This piece closes the foot of an outdoor steel cabinet under a pair of doors, and joins the two side walls. Depths count inward from the cabinet's end plane, heights from its base.

- Side walls: inner faces 2,127.9 mm apart; each has a base flange 50 mm wide at heights 3 to 6 mm.
- A sealing strip 50 mm wide lies beneath, with its top at height 3.
- Doors: lower edge at height 35, depth 0 to 28 mm.
- Door-frame uprights: they stand on this piece at height 54, with front faces at depth 34.
- No wire may pass straight in under the doors.
- It spreads about 2.6 kN of cabinet weight along its length.
- Welded into the shell; outdoors, in rain.
- 3,000 a year.

One folded section can do everything here: a base flange on the seal, a front face, a ledge under the doors and an upstand behind them. I use 3.04 mm mild steel, which welds to the walls and is coated with them.

The base flange is 50 mm deep, to match the seal. The ledge lies at height 30, 5 mm below the doors. At depth 34 the sheet turns up to height 54, so it stands 19 mm higher than the doors' lower edge, and a wire pushed under them meets steel.

The ledge and the base flange face each other with only 21 mm between them, which is a tight throat for a press-brake punch. The section is constant, and 3,000 pieces make 6.4 km a year, so I roll it from coil. The base flange is notched 47 mm at each end, where the side walls' flanges take over. The notch stops at height 6.1 mm, just above those flanges. A plain notch to the top of the bend, at 9.2 mm, would fail the wire rule: the wall's flange fills it only to 6 mm, so a slot 3.1 mm high and 47 mm long would lead straight in at each end. Only over the outermost 3 mm does the notch slope up to 9.2 mm, where the wall's own bend needs the room. That leaves a gap of at most 1 mm, and the weld to the wall and its flange closes the joint. The notch runs through the lower bend, so I cut it after rolling.

CAD program (OpenSCAD, mm):

```openscad
// Sill.

$fn = 96;

T = 3.04;
BEND = 2 * T;  // outside radius of a bend in 11 gauge
SEAM = 0.1;
HALF_W = 1067;
GASKET = 3;
FLANGE = 50;
IN_X = HALF_W - T;
RECESS = 34;
SILL_H = 30;
OPENING = [54, 1110];
eps = 0.01;

function polar(radius, angle, about = [0, 0]) =
    about + radius * [cos(angle), sin(angle)];

function arc(about, radius, from, to, steps = $fn / 4) =
    [for (k = [0 : steps]) polar(radius, from + (to - from) * k / steps, about)];

// The section of the folded sheet, drawn in (y, z).
module section() {
    upper = [RECESS - T, SILL_H + T];
    nose = [BEND, SILL_H - BEND];
    lower = [BEND, GASKET + BEND];

    polygon(concat(
        // outer face, from the top down
        [[RECESS, OPENING[0]]],
        arc(upper, T, 0, -90),
        arc(nose, BEND, 90, 180),
        arc(lower, BEND, 180, 270),
        [[FLANGE, GASKET]],
        // inner face, back up
        [[FLANGE, GASKET + T]],
        arc(lower, T, 270, 180),
        arc(nose, T, 180, 90),
        arc(upper, BEND, -90, 0),
        [[RECESS + T, OPENING[0]]]
    ));
}

// Extrudes a sketch drawn in (y, z).
module along_x(start, end) {
    translate([start, 0, 0])
        rotate([90, 0, 90])
            linear_extrude(height = end - start)
                children();
}

// Stops just above the side wall's flange, and slopes up at the end to clear the wall's bend.
module notch_for_base(y = 0) {
    start = HALF_W - FLANGE - SEAM;
    top = GASKET + T + SEAM;

    for (side = [0, 1])
        mirror([side, 0, 0])
            translate([0, y + FLANGE + eps, 0])
                rotate([90, 0, 0])
                    linear_extrude(height = FLANGE + 2 * eps)
                        polygon([[start, 0], [HALF_W, 0], [HALF_W, top + BEND], [HALF_W - BEND, top], [start, top]]);
}

module sill() {
    difference() {
        along_x(-IN_X, IN_X) section();
        notch_for_base();
    }
}

sill();
```
